This wall closes the front of a welded steel robot stand. It fills the space between two posts 400 mm apart and 255 mm high, from the floor plate to the top plate, which is bolted to the posts. The datum is the middle of its lower edge.

A removable door covers x −95 to 120 and z 5 to 250 mm. Its M5 screws are at x −81 and 106, z 22 and 233. The door's recessed handle, 66 × 36 mm, reaches 16 mm inward around (0, 130). Fitters must get a hand and cables in behind the door.

A junction box is held by four M5 screws at x −189 and −109, z 20 and 204. Its cables enter the stand behind it, around (−149, 112). Both are taken off and refitted in service. Dry hall, 500 a year.

A flat 3 mm S235 sheet is enough: it is welded to the floor plate and the posts and needs no folds. At 400 × 255 mm it would have no play: cut slightly large, it would jam between the posts or hold the top plate off them. So it measures 399 × 254 mm, which leaves 0.5 mm at each post and 1 mm under the top plate.

The hand opening is 159 × 185 mm with R10 corners. The door then overlaps it by 28 mm at the sides and 30 mm above and below, which leaves room for the screws. The handle's pocket falls inside the opening. Behind the box a Ø50 hole passes the cables. Left sharp, the rims of both openings could cut hands and cables, so they are broken by 0.5 mm on both faces before the wall is coated.

Threads cut in 3 mm of steel would have fewer than four turns of M5, poor for screws that are often undone. So the eight screw places are Ø6.4 holes for self-clinching nuts, pressed in from behind. These holes are drilled in a jig after the laser, because the nuts' shanks need a true hole. The wall is powder coated.

The model, in build123d:

```python
"""Front wall, drawn lying flat: y is the height that the brief calls z, and z runs outward from the wall's back."""

import math
from types import SimpleNamespace as Sizes
from build123d import *

STAND = Sizes(x=480, y=430, high=280, top=15, base=10, post=40, sheet=3, door=(-95, 120), pull=(0, 130), box=(-149, 112))
WALL_PLAY = 1  # in width between the posts, and in height under the top plate
EDGE_BREAK = 0.5  # round both faces of the openings
PITCH = {2.5: 0.45, 3: 0.5, 4: 0.7, 5: 0.8, 6: 1, 8: 1.25, 10: 1.5, 12: 1.75, 16: 2}
CLINCH = {3: (4.2, 6.3, 1.5), 4: (5.4, 7.9, 2), 5: (6.4, 8.7, 2)}  # self-clinching nuts: shank, body, height
POINT = math.tan(math.radians(20)) / 2  # a 140 degree drill's point, per diameter


def chamfered(profile):
    """(r, z) corners; one with a third number is chamfered by it."""
    points = []
    for k, corner in enumerate(profile):
        if len(corner) == 2:
            points.append(corner)
            continue
        for other in (profile[k - 1], profile[(k + 1) % len(profile)]):
            share = corner[2] / math.dist(corner[:2], other[:2])
            points.append((corner[0] + (other[0] - corner[0]) * share, corner[1] + (other[1] - corner[1]) * share))
    return points


def half_section(profile, at=Location()):
    with BuildSketch(Plane.XZ) as sketch:
        with BuildLine():
            Polyline(*chamfered(profile), close=True)
        make_face()
    return at * sketch.sketch


def holes(kind, d, spots, z0, z1, through=False, at=Location(), pitch=None):
    """A pattern that is drilled, tapped, reamed or sunk (flat-bottomed) from z0 to z1."""
    return Sizes(kind=kind, d=d, spots=spots, z0=z0, z1=z1, through=through, at=at, way=1 if z1 > z0 else -1, pitch=pitch or PITCH.get(d, 0))


def pilot_drill(h):
    """The drill that goes first: its size, and how far past the finished depth it is still full."""
    return {"tap": (round(h.d - h.pitch, 1), 2 * h.pitch), "ream": (round(h.d - 0.2, 1), 1)}.get(h.kind, (h.d, 0))


def hole_tools(patterns):
    tools = []
    for h in patterns:
        drill, more = pilot_drill(h)
        depth = abs(h.z1 - h.z0)
        steps = [(0, 0), (h.d / 2, 0), (h.d / 2, depth)]
        if h.through or h.kind == "sink":
            steps += [(0, depth)]
        else:
            steps += [(drill / 2, depth), (drill / 2, depth + more)] * bool(more) + [(0, depth + more + POINT * drill)]
        tool = Solid.revolve(half_section([(r, h.z0 + h.way * z) for r, z in steps]).face(), 360, Axis.Z)
        tools += [h.at * Pos(x, y) * tool for x, y in h.spots]
    return tools


POST_H = STAND.high - STAND.top - STAND.base
DOOR_SCREWS = [(x, z) for x in (STAND.door[0] + 14, STAND.door[1] - 14) for z in (22, POST_H - 22)]
BOX_SCREWS = [(STAND.box[0] + x, STAND.box[1] + z) for x in (-40, 40) for z in (-92, 92)]


def wall_outline(side):
    with BuildSketch() as outline:
        Rectangle(side - 2 * STAND.post - WALL_PLAY, POST_H - WALL_PLAY, align=(Align.CENTER, Align.MIN))
    return outline.sketch


def front_wall_outline():
    with BuildSketch() as outline:
        add(wall_outline(STAND.x))
        with Locations((sum(STAND.door) / 2, POST_H / 2)):
            RectangleRounded(STAND.door[1] - STAND.door[0] - 56, POST_H - 70, 10, mode=Mode.SUBTRACT)
        with Locations(STAND.box):
            Circle(25, mode=Mode.SUBTRACT)
    return outline.sketch


def front_wall_holes():
    return [holes("drill", CLINCH[5][0], DOOR_SCREWS + BOX_SCREWS, STAND.sheet, 0, True)]


with BuildPart() as piece:
    extrude(front_wall_outline(), STAND.sheet)
    # The openings' rims are broken before the nuts' holes are drilled, which stay true.
    chamfer([edge for face in piece.faces().filter_by(Axis.Z) for rim in face.inner_wires() for edge in rim.edges()], EDGE_BREAK)
    add(hole_tools(front_wall_holes()), mode=Mode.SUBTRACT)

result = piece.part
```
